A robot arm that moves only in the horizontal plane has a first link of two parallel plates. The upper one is turned by the shoulder's servo. Design the lower one, which runs beneath the servos and guides both joints from below.

Measured along the link from the shoulder's axis:

- Shoulder joint at 0 and elbow joint at 160 mm, both upright. Each has a flanged ball bearing F625, 5 x 16 x 5 mm, with a flange 18 mm across and 1 mm thick. This link's weight rests on the shoulder's bearing, and the next link's weight on the elbow's.
- The block that joins the two plates stands on top, with M4 threads at 49 and 105 mm, 6 mm either side of the middle line.
- If the arm snags, either bearing pushes sideways with up to 305 N.
- The elbow's next link swings 140 degrees each way just above.
- Warm, damp air. Five arms a year.

The largest loads lie in the plate's own plane, so thin sheet is enough: 3 mm 5052-H32, laser cut and black anodised.

- The bearing seats decide the accuracy. A laser edge is too rough for a press fit, so both are drilled and reamed to 15.99 mm, then plugged while the plate is anodised: a coat 0.01 mm thick would narrow them by about 0.01 mm and double the press. Under 305 N the seat carries 305 / (16 x 3) = 6 MPa.
- The shoulder's flange lies under the plate and the elbow's on top of it. Weight presses both against the sheet, which needs no shoulder in its seats.
- The outline tapers from a 17 mm radius at the shoulder to 14.25 mm at the elbow. That leaves 9 and 6.25 mm of metal round the seats.
- Four 4.5 mm holes take the block's screws from below. A 36 x 12 mm slot lies between them.

CAD program (CadQuery, mm):

```python
"""Inner lower cheek."""

import math
import cadquery as cq

CLEAR = {2: 2.3, 2.5: 2.8, 3: 3.4, 4: 4.5, 5: 5.5, 6: 6.6, 8: 9}
INNER_L = 160
SMALL = dict(w=28.5, l=46.5, h=34, nose=11.25, horn=20.5, pcd=16, m=2, boss=8)  # X-series bus servo, 430 frame
LARGE = dict(w=33.5, l=58.5, h=44, nose=13.75, horn=26, pcd=22, m=2.5, boss=10)  # X-series bus servo, 540 frame
FORK_T = 3
PIVOT_D = 16
PIVOT_PRESS = 0.01
WEB_X = 77
WEB_SCREWS = [(WEB_X + x, y) for x in (-28, 28) for y in (-6, 6)]


def inner_cheek():
    """What both cheeks of the inner link share."""
    big, small = LARGE["horn"] / 2 + 4, SMALL["w"] / 2
    angle = math.asin((big - small) / INNER_L)
    side = cq.Vector(math.sin(angle), math.cos(angle))
    a, b = side * big, cq.Vector(INNER_L, 0) + side * small
    return (
        cq.Workplane("XY")
        .moveTo(a.x, a.y)
        .lineTo(b.x, b.y)
        .threePointArc((INNER_L + small, 0), (b.x, -b.y))
        .lineTo(a.x, -a.y)
        .threePointArc((-big, 0), (a.x, a.y))
        .close()
        .extrude(FORK_T)
        .faces(">Z")
        .workplane(origin=(0, 0, 0))
        .pushPoints(WEB_SCREWS)
        .hole(CLEAR[4])
        .pushPoints([(WEB_X, 0)])
        .slot2D(36, 12)
        .cutThruAll()
    )


result = (
    inner_cheek()
    .faces(">Z")
    .workplane(origin=(0, 0, 0))
    .pushPoints([(0, 0), (INNER_L, 0)])
    .hole(PIVOT_D - PIVOT_PRESS)
)
```
